Seal between a small camera's printed case and its front cover. Sizes are from the centre of the joint face.

- Joint face: 65 x 29 mm with 1.5 mm corners. The case's wall is 2 mm thick all round; in the middle of each end a solid rib, 13 mm high, reaches in to x ±24.5.
- Two lips of the cover reach through the joint. Their outer faces are at height ±12.2, and they are 47 mm long.
- Only two screws close the cover, at x ±28, through 4 mm metal inserts that stop it at a gap of 1.3 mm.
- The cover is long and thin between its screws and must not bow.
- Water to 1 m; opened for service now and then.
- Yearly need: 150.

With two screws 56 mm apart, a firm rubber would bow the cover and leak in the middle. Closed-cell sponge seals at far less pressure, and its cells don't carry water across.

I use 2 mm sheet. The stops close it to 1.3 mm, a squeeze of 35 percent, which can follow the uneven face of a printed case.

The outline is that of the joint. The opening is 48 x 24.6 mm, which leaves a strip 2.2 mm wide above and below. It clears the cover's lips by 0.1 mm, so they guide the strip and keep it from being drawn inward. At the ends the sponge covers the ribs, with 5 mm holes round the inserts; toward the inside only 1 mm of it bears on a rib there, the narrowest place. It is laser-cut, so no die is needed for so few.

CAD program (FreeCAD, mm):

```python
"""Camera gasket. Closed-cell sponge, at its free thickness; it is soft enough for a cover with two screws."""

import FreeCAD as App
import Part
from FreeCAD import Vector

Z = Vector(0, 0, 1)
SIDES = (1, -1)  # left, right
HEAD_W = 65
HEAD_H = 29
HEAD_WALL = 2
HEAD_RIB_X = 24.5
HEAD_GASKET_T = 2
HEAD_SCREW_X = 28


def oblong(half_x, half_y, radius, thickness):
    block = Part.makeBox(2 * half_x, 2 * half_y, thickness, Vector(-half_x, -half_y, 0))
    corners = [e for e in block.Edges if e.BoundBox.ZLength > thickness / 2]
    return block.makeFillet(radius, corners)


gasket = oblong(HEAD_W / 2, HEAD_H / 2, 1.5, HEAD_GASKET_T)
gasket = gasket.cut(oblong(HEAD_RIB_X - 0.5, HEAD_H / 2 - HEAD_WALL - 0.2, 0.5, HEAD_GASKET_T))
for s in SIDES:
    gasket = gasket.cut(Part.makeCylinder(5 / 2, HEAD_GASKET_T, Vector(s * HEAD_SCREW_X, 0, 0), Z))

result = gasket
Part.show(result)
```
